Near the lower end of a robot's vertical arm, the operator plugs in the gripper's air tubes and switches. These connections need a holder on the arm.

Datum: z = 0 at the arm's lower end, x = y = 0 in the middle of its section.

- Arm: 48 x 50 mm, aluminium, 7 mm thick in the middle of its -x wall. Its own lines come down just off that wall, at y below -5.
- Air manifold: 76 mm long, 19 deep, 16 high, two M4 threads 43.5 mm apart in its back. Tubes enter from above and leave below.
- Switch box: 50 x 24 x 13 mm, two M3 screws 42 mm apart
- The gripper's lines must be tied down.
- When the arm is fully up, a gearbox stands beside it: above z = 175 nothing may lie beyond y = 23.
- Tugs of 50 N by hand
- 400 a year

The connections stand beside the arm, so I bend one angle from 3 mm steel. Its short leg lies on the arm's -x wall with two M5 screws, which find 7 mm of thread there. The other leg reaches out to x = -107, just enough for the manifold.

That wing lies at y = 16 to 19, so it passes the gearbox and its housing with about 4 mm to spare. The manifold goes on its front at z = 110, and the tubes leave it downward in front of the sheet. The switch box is 13 mm deep and would hit the gearbox higher up, so it sits behind the wing at z = 134.

Two upright slots of 4 x 16 mm take cable ties for the gripper's lines, at z = 40 and x = -84 and -54. For them the panel reaches down to z = 25. If it ended at z = 100, just under the manifold, there would be room for ties only above it. The tubes leave the manifold downward at z = 102, so a tug from the gripper would then reach the plugs first.

50 N at 80 mm bends a section of 203 x 3 mm with about 13 MPa. At the ties the tug comes up to 57 mm out from the short leg. Even if only the lowest 30 mm of the sheet carried it, that would be 50 x 57 / (30 x 3² / 6), about 63 MPa. At the inner slot, 30 mm from the outer one, 14 mm of that strip is left: 50 x 30 / (14 x 3² / 6), about 71 MPa. S235 steel yields at 235. The outer corners are rounded for the operator's hands.

The part in CadQuery (millimetres):

```python
"""Connector panel."""

import cadquery as cq

THICK = 3.04
CLEAR = {3: 3.4, 4: 4.5, 5: 5.5, 6: 6.6, 8: 9, 12: 13.5, 16: 18}
ARM_W = 48
PANEL_X, PANEL_Y, PANEL_Z, PANEL_SCREWS_Z = -107, 16, (25, 228), (150, 205)
PANEL_SLOTS, PANEL_SLOT = [(-84, 40), (-54, 40)], (16, 4, 90)  # length, width and slope
SENSOR_BOX_XZ = (-66, 134)
SENSOR_BOX_HOLES = 42
MANIFOLD_XZ = (-69, 110)
PORT_PITCH = 14.5
MANIFOLD_SCREWS = (-1.5 * PORT_PITCH, 1.5 * PORT_PITCH)


def at_y(y):
    """The plane of x and z at y; it looks along -y."""
    return cq.Workplane("XZ", origin=(0, y, 0))


SENSOR_BOX_SCREWS = (-SENSOR_BOX_HOLES / 2, SENSOR_BOX_HOLES / 2)

side, back, (low, high) = -ARM_W / 2, PANEL_Y + THICK, PANEL_Z

# the folded sheet
panel = (
    cq.Workplane("XY", origin=(0, 0, low))
    .polyline([
        (side, -11),
        (side, back),
        (PANEL_X, back),
        (PANEL_X, PANEL_Y),
        (side - THICK, PANEL_Y),
        (side - THICK, -11),
    ])
    .close()
    .extrude(high - low)
    .edges("|Z and >X and >Y")
    .fillet(2 * THICK)
    .edges(cq.selectors.NearestToPointSelector((side - THICK, PANEL_Y, (low + high) / 2)))
    .fillet(THICK)
    .edges("|Y and <X")
    .fillet(6)
)

arm_screws = (
    cq.Workplane("YZ", origin=(side - THICK, 0, 0))
    .pushPoints([(0, z) for z in PANEL_SCREWS_Z])
    .circle(CLEAR[5] / 2)
    .extrude(THICK)
)
manifold_screws = (
    at_y(back)
    .pushPoints([(MANIFOLD_XZ[0] + x, MANIFOLD_XZ[1]) for x in MANIFOLD_SCREWS])
    .circle(CLEAR[4] / 2)
    .extrude(THICK)
)
sensor_box_screws = (
    at_y(back)
    .pushPoints([(SENSOR_BOX_XZ[0] + x, SENSOR_BOX_XZ[1]) for x in SENSOR_BOX_SCREWS])
    .circle(3 / 2)
    .extrude(THICK)
)
# for the ties of the gripper's lines, below their plugs
slots = at_y(back).pushPoints(PANEL_SLOTS).slot2D(*PANEL_SLOT).extrude(THICK)

result = panel.cut(arm_screws).cut(manifold_screws).cut(sensor_box_screws).cut(slots)
```
